One of the gear shafts in a robot's wrist: it takes its torque from a large wheel and passes it on through a small pinion. Zero is the housing's inner face; the cover's inner face is at 63 mm.

- Bearings: cylindrical roller, ribbed, 20 × 47 × 14, one behind each face. The shaft should float 0.4 mm between them.
- Wheel on the shaft: bore 34 mm, from 18 to 38 mm, with a key 8 mm wide, 18 long and 4 deep in the shaft. It must not slip.
- Wheel to be driven: 56 teeth, module 2.5, pressure angle 20°, from 40 to 60 mm, on an axis 91.25 mm away. Play in this mesh is 0.12 mm, shared equally.

The shaft carries 99 N m, and 198 at peak, reversing, at up to 190 rpm in oil. We need 500 a year.

The driven wheel and its distance leave 2 × 91.25 / 2.5 − 56 = 17 teeth for the pinion. With so few, a separate pinion would have little metal over a bore, so I cut it in one with the shaft. Peak tooth load is 198 / 0.02125 = 9.3 kN, which calls for case-hardened 16MnCr5.

The pinion runs from 38 to 61 mm, past its wheel at both sides. Its root circle, 36.25 mm, is larger than the wheel's seat, so its end face is the wheel's shoulder. The wheel goes on from the other end, over the smaller steps.

The seat is 34.06 mm, a shrink fit of 0.06 that holds about 600 N m, three times the peak. The keyway clocks the wheel and backs the fit.

The journals are 20.02 mm, a light press in the inner rings, with 25 mm shoulders. The upper shoulder ends at 62.6 mm, which gives the 0.4 mm of float. Journals and seat are ground in one holding.

The part in CadQuery (millimetres):

```python
"""Axis 5 second shaft. Its z is the brief's height plus 108: the housing's inner face lies at 108, the cover's at 171."""

import math
import cadquery as cq

SNUG = 0.02  # interference of bearing rings
MESH_PLAY = 0.12
END_PLAY = 0.4  # of the gear shafts, between the ribs of their roller bearings
CHAMFER = 0.5


def polar(r, angle):
    return r * math.cos(math.radians(angle)), r * math.sin(math.radians(angle))


def rim(module, count, low, high, pressure=20):
    """Involute spur teeth between two heights; one tooth stands on +x."""
    pressure = math.radians(pressure)
    pitch = module * count / 2
    base, root, top = pitch * math.cos(pressure), module * (count - 2.5) / 2, module * (count + 2) / 2
    thinning = MESH_PLAY / 2

    def involute(a):
        return math.tan(a) - a

    def half(r):
        return math.degrees((math.pi * module / 2 - thinning) / 2 / pitch + involute(pressure) - involute(math.acos(min(base / r, 1))))

    foot = max(base, root)
    radii = [foot + (top - foot) * t for t in (0, 0.08, 0.25, 0.5, 0.75, 1)]
    outline = cq.Workplane("XY", origin=(0, 0, low)).moveTo(*polar(foot, -half(foot)))
    for k in range(count):
        a, b = 360 * k / count, 360 * (k + 1) / count
        outline = (
            outline.spline([polar(r, a - half(r)) for r in radii[1:]], includeCurrent=True)
            .lineTo(*polar(top, a + half(top)))
            .spline([polar(r, a + half(r)) for r in radii[-2::-1]], includeCurrent=True)
            .lineTo(*polar(root, a + half(foot)))
            .lineTo(*polar(root, b - half(foot)))
        )
        if k < count - 1:
            outline = outline.lineTo(*polar(foot, b - half(foot)))
    return outline.close().extrude(high - low)


def step(d, low, high, end):
    """A cylinder along z with a chamfer at one end."""
    return cq.Workplane("XY", origin=(0, 0, low)).circle(d / 2).extrude(high - low).faces(end).edges().chamfer(CHAMFER)


GEAR_FLOOR = 108
GEAR_CEILING = 171
BEARING_WIDTH = 14
JOURNAL = 20 + SNUG  # n5 for bores of 20 to 30
SHOULDER = 25
HUB_BORE, HUB_TIGHT = 34, 0.06
HUB_LOW, HUB_HIGH = 126, 146
PINION_HIGH = 169
KEY_WIDE, KEY_LONG, KEY_SUNK = 8, 18, 4

top = GEAR_CEILING - END_PLAY

# A pinion, and the seat of the wheel that lies against it, between two journals with their shoulders
shaft = (
    step(JOURNAL, GEAR_FLOOR - BEARING_WIDTH + 1, GEAR_FLOOR, "<Z")
    .union(step(SHOULDER, GEAR_FLOOR, HUB_LOW, "<Z"))
    .union(step(HUB_BORE + HUB_TIGHT, HUB_LOW, HUB_HIGH, "<Z"))
    .union(rim(2.5, 17, HUB_HIGH, PINION_HIGH))
    .union(step(SHOULDER, PINION_HIGH, top, ">Z"))
    .union(step(JOURNAL, top, top + BEARING_WIDTH - 1, ">Z"))
)

# Keyway
keyway = (
    cq.Workplane("YZ", origin=(HUB_BORE / 2 - KEY_SUNK, 0, (HUB_LOW + HUB_HIGH) / 2))
    .slot2D(KEY_LONG, KEY_WIDE, 90)
    .extrude(KEY_SUNK + 1)
)

result = shaft.cut(keyway)
```
